A cast suction barrel slides up and down 39 mm on a fixed aluminium sleeve of 63 mm diameter, and air leaks in between them. This part closes most of that gap but must not guide: a separate rail does that. From the barrel's top face down, its bore is 66 mm for 24 mm of depth, then steps in to 64. A groove of 67 mm diameter takes the lowest 3.2 mm of the wider bore. The rail, 12 mm wide, runs upright along one side of the sleeve, from 30.5 to 38.5 mm off the axis. Inside there is 0.05 bar of suction and a stream of chips. It should be replaceable by hand; 150 a year.

A thin ring that touches only lightly is wanted, so I turn it from acetal tube, which slides on aluminium without grease. The bore is 63.5 mm, half a millimetre over the sleeve: enough that the rail does the guiding, little enough to hold back the air. The wall is 1.25 mm.

It fills the barrel's 24 mm step. At its lower end a bead, 66.8 mm across and 3 mm wide, springs into the groove and holds it without screws.

A 16 mm slot runs the full length on one side. It clears the 12 mm rail by 2 mm each way, and it lets the ring close up for fitting. Passing the bead through the 66 mm bore takes only about 2.5 mm of the slot. The slot is milled last, after the turning.

CAD program (CadQuery, mm):

```python
"""Liner."""

import cadquery as cq

SLEEVE_D = 63
LINER_D, LINER_L, LINER_PLAY, LINER_SLIT, BEAD_D, BEAD_W = 66, 24, 0.5, 16, 66.8, 3  # closes the gap round the sleeve and guides nothing; its bead springs into a groove

outer_r, bead_r, inner_r = LINER_D / 2, BEAD_D / 2, (SLEEVE_D + LINER_PLAY) / 2
edge = 0.5

# Half section of a turned piece. Corners are (radius, z), from the lower end up.
outside = [(bead_r - edge, 0), (bead_r, edge), (bead_r, BEAD_W), (outer_r, BEAD_W), (outer_r, LINER_L)]
inside = [(inner_r, 0), (inner_r, LINER_L - edge), (inner_r + edge, LINER_L)]

slit = cq.Workplane("XY").box(LINER_D, LINER_SLIT, LINER_L, centered=(False, True, False)).translate((-LINER_D, 0, 0))

liner = (
    cq.Workplane("XZ")
    .polyline(outside + inside[::-1])
    .close()
    .revolve(360, (0, 0, 0), (0, 1, 0))
    .cut(slit)
)

result = liner
```
